- Lower of two crossing members that brace the tops of a straddle tractor's two arches against each other.
- Datum: the middle of its axis, which is level. The axis meets the end plates at 265 to the right and 926 ahead, and at the opposite point behind.
- Each end plate is flat steel and leans 23.5° from upright, its top toward the middle.
- The other member crosses at the datum; its underside lies 10 above this axis, and the two are joined there.
- Vines pass below: stay within 24 under the axis.
- Load: 3.2 kN, pull or push, when one side of the tractor drives ahead of the other.
- Outdoors. One per tractor, 60 a year.

A long, light strut under push fails by buckling, so a closed section suits it. I take S355 box tube, 30 × 20 × 2, lying flat. Its 20 height puts the top face exactly under the crossing member and keeps the underside 10 below the axis.

The axis is 1,927 long between the plates. Joined at the crossing, each half buckles alone over 963: with I = 10,200 mm⁴ that takes about 23 kN, against 3.2. The direct stress is only about 18 MPa.

The tube runs 16° off the tractor's length and the plates lean 23.5°, so each end gets a compound mitre on the saw. It then sits flat on its plate for a weld all round, with no brackets.

CAD program (FreeCAD, mm):

```python
"""Lower tie, about the middle of its axis: y is up, and z runs along the axis to the front right end."""

import FreeCAD as App
import Part
from FreeCAD import Vector

ARCH_AT, ARCH_LEAN = (0, -1323, 1657), 23.5
ARCH_DEPTH = 100
ARCH_COVER_T = 2
TIE_PLATE, TIE_U = (620, 70, 20), 725
TIE_X, TIE = 265, (30, 20, 2)


def on_facet(plane, x, z):
    """The point of a plane of which two coordinates are known."""
    n = plane.Rotation.multVec(Vector(0, 0, 1))
    reach = n.dot(plane.Base)
    return Vector(x, (reach - n.x * x - n.z * z) / n.y, z)


def rounded_bar(width, height, radius, length):
    """A bar along z with rounded long edges, about its middle."""
    bar = Part.makeBox(width, height, length, Vector(-width / 2, -height / 2, -length / 2))
    return bar.makeFillet(radius, [e for e in bar.Edges if abs(e.BoundBox.ZLength - length) < 0.01])


def box_tube(section, length):
    """A rectangular tube along z, about its middle."""
    width, height, wall = section
    outer = rounded_bar(width, height, 2 * wall, length)
    return outer.cut(rounded_bar(width - 2 * wall, height - 2 * wall, wall, length))


ARCH = App.Placement(Vector(*ARCH_AT), App.Rotation(Vector(1, 0, 0), 90 - ARCH_LEAN))
TIE_FACE = ARCH * App.Placement(Vector(0, 0, -ARCH_DEPTH - ARCH_COVER_T - TIE_PLATE[2]), App.Rotation())


def tie_frame(level):
    """Where the upper (1) or lower (-1) tube of the crossed brace lies, and its length."""
    height = TIE_FACE.multVec(Vector(0, TIE_U, 0)).z + level * TIE[1] / 2
    end = on_facet(TIE_FACE, level * TIE_X, height) - Vector(0, 0, height)
    up = Vector(0, 0, 1)
    return App.Placement(Vector(0, 0, height), App.Rotation(up.cross(end), up, end, "ZXY")), 2 * end.Length


def tie_cuts(level):
    """The two end planes of a brace tube, in its own coordinates."""
    frame, length = tie_frame(level)
    n = TIE_FACE.Rotation.multVec(Vector(0, 0, 1))
    to_local = frame.Rotation.inverted()
    return [
        App.Placement(
            Vector(0, 0, end * length / 2),
            App.Rotation(Vector(0, 0, 1), to_local.multVec(Vector(0, end * n.y, n.z))),
        )
        for end in (-1, 1)
    ]


level = -1

tube = box_tube(TIE, tie_frame(level)[1] + 60)
for cut in tie_cuts(level):
    waste = Part.makeBox(100, 100, 100, Vector(-50, -50, 0))
    tube = tube.cut(waste.transformed(cut.toMatrix()))

result = tube
Part.show(result)
```
